The rear of a panel-mounted controller needs a cover that keeps fingers off a circuit board carrying 400 V, 15 mm inside. The controller's box measures 136 mm square at the back, and the whole unit passes through a 138 mm square door cut-out. M3 screws at ±56 mm both ways from the middle hold the cover, and two steel clamps lie on it under the same screws. Four plugs pass through. Seen from behind, their openings are centred at (-26, 48), (33, 48), (-26, -48) and (36, -48), and must be 35, 16, 36 and 14 mm wide and 19 high. The boards give off a little heat. The cover must be flame-retardant; 150 a year are needed, with no money for a mould.

Everything the cover does lies in one plane, so it is a flat sheet and needs no tool. ABS V0, 2.5 mm thick, is flame-retardant and stiff enough to sit under the clamps. A router with a 2 mm bit cuts outline and openings in one go; a laser would char the edges, and the fumes of burnt ABS are poisonous.

The outline is 137 mm square with 3 mm corners. It covers the box's edge all round and still passes the cut-out with 0.5 mm a side. Four 3.4 mm holes take the M3 screws. The plug openings have 2 mm corner radii, so that no sharp notch starts a crack when a plug is pulled.

The area between the two rows of plugs is free, and there nine slots let warm air out. They are 36 mm long but only 2.5 mm wide, too narrow for a finger, and the strips between them are 5.5 mm wide. More than 20 mm of solid sheet remains between the slots and the plug openings.

CAD program (OpenSCAD, mm):

```openscad
// Controller back, drawn as seen from the front: its outer face lies on z = 0,
// and x runs opposite to the view from behind.

$fn = 96;

CLEAR_3 = 3.4;  // clearance hole for M3
CUTOUT = 138;
METER_CASE = CUTOUT - 1;
METER_WALL = 2.5;
METER_POST = 56;
// voltage, current, step and alarm sockets, as seen from behind: [x, y, width]
METER_PORTS = [
    [-26,  48, 35],  // J1
    [ 33,  48, 16],  // J2
    [-26, -48, 36],  // J3
    [ 36, -48, 14],  // J5
];
METER_PORT_H = 19;

CASE_R = 3;
PORT_R = 2;
SLOT_L = 36;
SLOT_W = 2.5;
SLOT_PITCH = 8;
SLOTS = 9;

module rounded_rectangle(w, h, r) {
    offset(r = r)
        square([w - 2 * r, h - 2 * r], center = true);
}

// Upright slot with round ends, l long overall
module slot(l, w) {
    hull()
        for (j = [-1, 1])
            translate([0, j * (l - w) / 2])
                circle(d = w);
}

linear_extrude(METER_WALL)
    difference() {
        rounded_rectangle(METER_CASE, METER_CASE, CASE_R);

        for (i = [-1, 1], j = [-1, 1])
            translate([i * METER_POST, j * METER_POST])
                circle(d = CLEAR_3);

        for (port = METER_PORTS)
            translate([-port[0], port[1]])
                rounded_rectangle(port[2], METER_PORT_H, PORT_R);

        for (i = [0 : SLOTS - 1])
            translate([(i - (SLOTS - 1) / 2) * SLOT_PITCH, 0])
                slot(SLOT_L, SLOT_W);
    }
```
